A camera's smoked visor needs a bright border that hides its cut front edge and gives fingers something smooth to touch. The visor is a shell of 47 mm outside radius and 1.5 mm wall; measured from its pivot axis, the front edge lies in a plane 21.2 mm away, then curls round each pivot at that radius through 85°. Ear caps of 16.3 mm radius cover the pivots, the cheeks inside reach 39.4 mm from the mid-plane, and the head turns within 42 mm of the centre. A finger can push with about 0.3 N before the visor's drive slips; 20,000 are needed a year, for indoor use.

The border follows the visor's edge exactly, so one section is swept along it: a half ring across the front and two tails of 85° round the pivots.

The section is a hook. Its bed lies on the visor's outer surface with 0.05 mm for adhesive, and a lip turns in over the cut edge. The lip stops 40.4 mm from the half ring's own axis, and at the tails as far from the mid-plane, about level with the visor's inner face and 1 mm clear of the cheeks. The hook locates the rim by itself while the glue sets, and a push of 0.3 N is nothing to that joint.

The rim is 5.2 mm wide. Its inner edge, at 17.4 mm from the axis, leaves 1.1 mm to the ear caps. The outside is rounded over.

It is moulded in ABS and sprayed with metallic paint. The parting follows the lip inside and the crest outside. A fine groove, 0.4 mm wide, crosses the rim on each side.

CAD program (CadQuery, mm):

```python
"""Visor rim. A half ring round +z on the visor's front edge, whose tails curl round the pivots."""

import math
import cadquery as cq

VISOR_R = 47
VISOR_EDGE = 21.2
VISOR_WRAP = 85  # angle through which each tail curls round its pivot
RIM_IN, RIM_OUT, RIM_CREST, RIM_LIP = 17.4, 22.6, 45.1, 40.4
RIM_SEAMS, SEAM_W, SEAM_DEPTH = (30, 150), 0.4, 0.15  # a fine seam crosses the rim on each side, so many degrees round


def section():
    """The rim's closed section, ready to revolve."""
    seat, edge = VISOR_R + 0.05, VISOR_EDGE + 0.05
    bed = (math.sqrt(seat**2 - RIM_IN**2), RIM_IN)
    return (
        cq.Workplane("XZ")
        .moveTo(*bed)
        .radiusArc((math.sqrt(seat**2 - edge**2), edge), -40)
        .lineTo(RIM_LIP, edge)
        .lineTo(RIM_LIP + 0.1, RIM_OUT)
        .lineTo(RIM_LIP + 1, RIM_OUT)
        .tangentArcPoint((RIM_CREST, RIM_IN + 1), relative=False)
        .threePointArc((RIM_CREST - 0.3, RIM_IN + 0.28), bed)
        .close()
    )


floor = (
    cq.Workplane("XZ")
    .moveTo(RIM_LIP, RIM_OUT - SEAM_DEPTH)
    .lineTo(RIM_LIP + 1, RIM_OUT - SEAM_DEPTH)
    .tangentArcPoint((RIM_CREST - SEAM_DEPTH, RIM_IN + 1), relative=False)
    .lineTo(RIM_LIP, RIM_IN + 1)
    .close()
    .extrude(SEAM_W, both=True)
)
seam = (
    cq.Workplane("XZ")
    .polyline([
        (RIM_LIP + 0.6, RIM_IN + 1.4),
        (RIM_CREST + 1, RIM_IN + 1.4),
        (RIM_CREST + 1, RIM_OUT + 1),
        (RIM_LIP + 0.6, RIM_OUT + 1),
    ])
    .close()
    .extrude(SEAM_W / 2, both=True)
    .cut(floor)
)

tail = section().revolve(VISOR_WRAP, (0, 0), (1, 0))
rim = section().revolve(180, (0, 0), (0, 1)).union(tail).union(tail.mirror("YZ"))
for a in RIM_SEAMS:
    rim = rim.cut(seam.rotate((0, 0, 0), (0, 0, 1), a))

result = rim
```
